A depth camera looks out through a dark panel that passes infrared. Its projector sits among its eyes, and light reflected from the panel's inner face would blind them. Design the light seal between the two.

The camera's front is flat, 25 × 90 mm. Three round windows of 14 mm lie on its long centreline: one in the middle and one 25 mm to each side. The panel is flat and parallel, 2 mm in front. The view is 58 × 87 degrees and must stay clear. The seal should press only lightly, since the panel is thin plastic. It works indoors and stays put for years. We build 200 robots a year, with one camera of this kind in each.

Soft foam closes the gap without a precise fit. I take 3 mm sheet, which the 2 mm gap squeezes by a third. That leaves contact when the formed panel stands slightly off. The foam must be filled with carbon black, since one that only looks dark may pass infrared, as the panel does. Acrylic adhesive on one side holds it to the camera, also when the panel comes off.

The outline follows the camera's face, 25 × 90 mm, with 3 mm corners, so it can be laid on by eye. Each window gets its own 16 mm hole. One long opening would be simpler, but would let the projector's light cross to the eyes. Between holes, 9 mm of foam remains, and 4.5 mm at the sides.

A hole 1 mm larger all round than the window tolerates slight misplacement. The view opens from the lens behind the window, and its corners lie 48 degrees off axis. From a lens 4 mm behind the camera's face they reach the panel, 6 mm ahead, at 6.7 mm out. The hole's edge lies 8 mm out, which leaves 1.3 mm for misplacement and the lens's own width. A deeper lens needs larger holes, so check its depth on the camera's drawing before the die is made. The flat shape is die-cut in one stroke.

The model, in FreeCAD:

```python
"""Camera gasket."""

import FreeCAD as App
import Part
from FreeCAD import Vector

FRONT_CAMERA = (25, 90, 27)
CAMERA_EYES = (-25, 0, 25)


def holes(shape, d, spots):
    """Holes at these spots of a face: through."""
    return shape.cut([Part.makeCylinder(d / 2, 700, Vector(x, y, -350)) for x, y in spots])


GASKET_T = 3

width, length = FRONT_CAMERA[:2]
p = Part.makeBox(width, length, GASKET_T, Vector(-width / 2, -length / 2, 0))
p = p.makeFillet(3, [e for e in p.Edges if e.BoundBox.ZLength > GASKET_T / 2])
p = holes(p, 16, [(0, y) for y in CAMERA_EYES])

result = p
Part.show(result)
```
